In a robot joint, something must hold the main bearing's outer ring in its shell. Take that ring's front face as zero, forward as positive.

1. Bearing ring: 130 mm outside; its face may be touched from 120 mm outward.
2. The shell's face lies at −0.15 and reaches out to 146 mm.
3. Twelve M4 screws on a 138 mm circle, from 15°, go through part and shell into the arm's casting. Four more, from 0°, bite in the shell and hold the bearing until then. Heads are 7 mm across and 4 high, tightened to 3.8 N m.
4. The next link turns past at +8, and nothing may touch it.
5. A loose plastic seal ring surrounds the part with a 149.3 mm bore. Its lip, reaching in to 146.3 mm, is pressed forward at zero and needs a stop.
6. Peak tilting load 346 N m.

Yearly need: 800.

A flat ring with sixteen holes is quick to turn from 6061 tube and to counterbore.

It runs from 120 to 149 mm in diameter. The inner edge covers just the 5 mm of bearing face that may be touched; the outer edge overhangs the seal's lip by 1.35 mm and stops it. Since the shell stands 0.15 mm back, the ring meets the bearing first, and the screws really squeeze it. But they pull 4 mm outside the bearing's edge, and less than a quarter of their force tips the ring until it rests on the shell's outer edge too. That edge is 4 mm from the screws as well, so bearing and shell each take about half the pull.

The thickness is 7 mm, which leaves 1 mm to the turning link. Counterbores 8 mm wide and 4 deep sink the heads flush and keep 3 mm of metal under them.

Tilting adds at most 2 × 346 / (12 × 0.069) = 836 N to one of the twelve long screws. Each is tightened to about 3.8 / (0.2 × 0.004) = 4750 N. Half of that, some 2400 N, presses on the bearing, so it stays clamped.

The model, in FreeCAD:

```python
"""Clamp ring 32. z = 0 is the next link's face and z runs backward; the bearing ring's front face is at z = 8."""

import math
import FreeCAD as App
import Part
from FreeCAD import Vector

CLEARANCE = {2: 2.4, 3: 3.4, 4: 4.5, 5: 5.5, 6: 6.6, 8: 9}  # ISO 273, medium
COUNTERBORE = {3: 6, 4: 8, 5: 10}
LEAD = 0.5
GAP = 1
RACE_Z = 8
MOUNT_SEAT = 5

r = 79
count = 12
race_out, race_face, shell_r = 65, 5, 73
mount_screw = 4
slide_ring = 4.5
mount_r = (race_out + shell_r) / 2


def circle_of(r, count, first=0):
    angles = [math.radians(first + 360 * k / count) for k in range(count)]
    return [(r * math.cos(a), r * math.sin(a)) for a in angles]


mount_points = circle_of(mount_r, count, 180 / count)
clamp_points = circle_of(mount_r, 4)

inner, outer = race_out - race_face, r - slide_ring
ring = Part.makeCylinder(outer, RACE_Z - GAP, Vector(0, 0, GAP))
ring = ring.cut(Part.makeCylinder(inner, RACE_Z, Vector(0, 0, 0)))
ring = ring.makeChamfer(LEAD, [e for e in ring.Edges if isinstance(e.Curve, Part.Circle)])

cutters = []
for x, y in mount_points + clamp_points:
    cutters.append(Part.makeCylinder(CLEARANCE[mount_screw] / 2, RACE_Z + 1, Vector(x, y, 0)))
    cutters.append(Part.makeCylinder(COUNTERBORE[mount_screw] / 2, MOUNT_SEAT, Vector(x, y, 0)))

result = ring.cut(cutters)
Part.show(result)
```
